- Joins an electric motor to a water pump and holds the motor's front bearing. 4,000 a year.
- Datum: shaft axis; z runs from pump to motor, with 0 at the pump outlet's axis. y is up, x points right seen from the motor, and angles run from x toward y.
- Pump cover: back face z = 54, register bore 208 open from z = 48, seal housing 61 across to z = 63. The bracket clamps it with six M10 screws at radius 127, at 0, 47, 133, 180, 236 and 304 degrees; up to 11 kN each on test.
- Slinger 48 across, z 66 to 69.
- Shaft seal 47 x 7 at z 73.5 to 80.5.
- Bearing 72 x 19 at z 85 to 104, 1,150 N toward the pump; circlip DIN 472 behind it.
- Motor frame: face z = 112, bore 164, outside 174; four M6 screws at (84, 47.25) and quarter turns.
- Torque 40 N m at starting.
- Water from a failed pump seal must run out below, and no 12 mm finger may get in.

Everything here has to sit on one axis: pump register, bearing and motor spigot. One stiff piece does that, so it is sand-cast iron, and the bearing seat and motor spigot are turned in one chucking.

The thrust pushes the bearing's outer ring against a solid shoulder 4 wide, under 2 MPa; the circlip in its 75 mm groove only holds it the other way. The register fits the cover with 0.03 of play, the motor spigot its frame with 0.01.

The screw flange is 10.5 thick, and 11 at its bosses, which are faced for the heads. Behind it the neck draws in to 160 across, which leaves room to bring the M6 screws in from the pump side through a 10 mm flange.

The hollow round the slinger is open below: a notch of 14 x 4 takes drips, and three holes of 11 take a real leak. Neither passes a finger.

CAD program (CadQuery, mm):

```python
"""Bracket."""

import math
import cadquery as cq

DRAFT = 1.2
DRUM_R = 123
CASING_Z = 50
BOLT_R = 127
BOLT_ANGLES = (0, 47, 133, 180, 236, 304)
BOSS_R = 11
FLANGE_Z = 54
REGISTER_R = 104
REGISTER_PLAY = 0.03
FLANGE_BACK = 65
LUG_Z = 102
FRAME_Z = 112
FRAME_R = 87
SPIGOT_L = 5
SPIGOT_PLAY = 0.01
FRONT_OD = 72
FRONT_W = 19
FRONT_BEARING_Z = 85
LIP_OD = 47
LIP_W = 7
HUB_Z = 73
CLIP_GROOVE = 75
CLIP_SLOT = 2.65
CLIP_Z, FRONT_LIP_END, WEB_HOLE = FRONT_BEARING_Z + FRONT_W, HUB_Z + LIP_W + 0.5, 42
BEARING_SEAT = [(FRONT_OD / 2 + 0.7, FRAME_Z), (FRONT_OD / 2, FRAME_Z - 1.5), (FRONT_OD / 2, FRONT_BEARING_Z), (32, FRONT_BEARING_Z), (32, FRONT_BEARING_Z - 1.5), (WEB_HOLE / 2, FRONT_BEARING_Z - 1.5)]
LIP_SEAT = [(LIP_OD / 2 + 0.5, HUB_Z), (LIP_OD / 2, HUB_Z + 1.2), (LIP_OD / 2, FRONT_LIP_END), (WEB_HOLE / 2, FRONT_LIP_END)]
DRAIN_W, BOLT_LAND, WEEP_D, WEEP_Z, WEEP_ANGLES = 14, 26, 11, 87, (-15, 0, 15)
BRACKET_CUP = [(0, CASING_Z), (REGISTER_R - 7, CASING_Z), (REGISTER_R - 8, 58.5, 3), (84, 59, 6), (73.5, 70, 10), (72, LUG_Z + 4, 4), (43.5, LUG_Z + 4, 4), (42.5, 80, 6), (31, HUB_Z), (0, HUB_Z)]
BRACKET_NECK = [(88, FLANGE_BACK - 0.5, 4), (80, 74, 6), (80, LUG_Z - 3, 3), (FRAME_R, LUG_Z, 2)]
TIE_U = 84
TIE_V = 47.25
LUG_W = 15
FRONT_BORE = 164
M6_CLEAR = 6.6
M10_CLEAR = 11


def polar(radius, degrees):
    return radius * math.cos(math.radians(degrees)), radius * math.sin(math.radians(degrees))


BOLTS = [polar(BOLT_R, a) for a in BOLT_ANGLES]
TIES = [(TIE_U, TIE_V), (-TIE_V, TIE_U), (-TIE_U, -TIE_V), (TIE_V, -TIE_U)]


def outline(points):
    """A polygon; a third number rounds its corner."""
    flat = cq.Sketch().polygon([p[:2] for p in [*points, points[0]]])
    for u, v, *blend in points:
        if blend:
            flat = flat.vertices(cq.selectors.NearestToPointSelector((u, v, 0))).fillet(blend[0]).reset()
    return flat


def turned(profile):
    return cq.Workplane("XZ").placeSketch(outline(profile)).revolve(360, (0, 0, 0), (0, 1, 0))


def bosses(angles):
    boss = (
        cq.Workplane("XY", origin=(0, 0, FLANGE_Z))
        .placeSketch(outline([(102, -BOSS_R - 4), (BOLT_R + BOSS_R, 1 - BOSS_R, BOSS_R - 1.5), (BOLT_R + BOSS_R, BOSS_R - 1, BOSS_R - 1.5), (102, BOSS_R + 4)]))
        .extrude(FLANGE_BACK - FLANGE_Z + 1.6, taper=DRAFT)
    )
    return [boss.rotate((0, 0, 0), (0, 0, 1), angle) for angle in angles]


def lugs(reach):
    """Four ears for the frame's screws."""
    lug = (
        cq.Workplane("XY", origin=(0, 0, LUG_Z))
        .placeSketch(outline([(55, TIE_V - LUG_W / 2), (reach, TIE_V - LUG_W / 2, 3), (reach, TIE_V + LUG_W / 2, 3), (55, TIE_V + LUG_W / 2)]))
        .extrude(FRAME_Z - LUG_Z)
    )
    return [lug.rotate((0, 0, 0), (0, 0, 1), angle) for angle in (0, 90, 180, 270)]


def bracket_outside():
    register, spigot = REGISTER_R - REGISTER_PLAY / 2, (FRONT_BORE - SPIGOT_PLAY) / 2
    body = turned([(0, CASING_Z), (register - 0.5, CASING_Z), (register, CASING_Z + 0.5), (register, FLANGE_Z), (DRUM_R, FLANGE_Z), (DRUM_R - 0.3, FLANGE_BACK - 0.5, 3), *BRACKET_NECK,
                   (FRAME_R, FRAME_Z), (spigot, FRAME_Z), (spigot, FRAME_Z + SPIGOT_L - 0.5), (spigot - 0.5, FRAME_Z + SPIGOT_L), (76, FRAME_Z + SPIGOT_L), (75, FRAME_Z, 2), (0, FRAME_Z)])
    for ear in bosses(BOLT_ANGLES) + lugs(TIE_U + 7):
        body = body.union(ear)
    return body.cut(turned(BRACKET_CUP))


bracket = (
    bracket_outside()
    .cut(turned([(0, FRAME_Z), *BEARING_SEAT, *reversed(LIP_SEAT), (0, HUB_Z)]))
    .cut(cq.Workplane("XY", origin=(0, 0, CLIP_Z)).circle(CLIP_GROOVE / 2).extrude(CLIP_SLOT))
    .cut(cq.Workplane("XY", origin=(0, 0, FLANGE_Z)).pushPoints(BOLTS).circle(M10_CLEAR / 2).extrude(FLANGE_BACK - FLANGE_Z))
)

# the bosses are faced for the screw heads
bracket = bracket.cut(cq.Workplane("XY", origin=(0, 0, FLANGE_BACK)).circle(1.5 * BOLT_R).circle(BOLT_R - BOLT_LAND / 2).extrude(2))

bracket = bracket.cut(cq.Workplane("XY", origin=(0, 0, LUG_Z)).pushPoints(TIES).circle(M6_CLEAR / 2).extrude(FRAME_Z - LUG_Z))

# drips from the seal leave here
bracket = bracket.cut(cq.Workplane("XY", origin=(0, -REGISTER_R, FLANGE_Z)).box(DRAIN_W, 44, 8))

# and all that a failed seal lets through, here
weep = cq.Workplane("XZ", origin=(0, 10 - BRACKET_NECK[1][0], WEEP_Z)).circle(WEEP_D / 2).extrude(11)
for a in WEEP_ANGLES:
    bracket = bracket.cut(weep.rotate((0, 0, 0), (0, 0, 1), a))

result = bracket
```
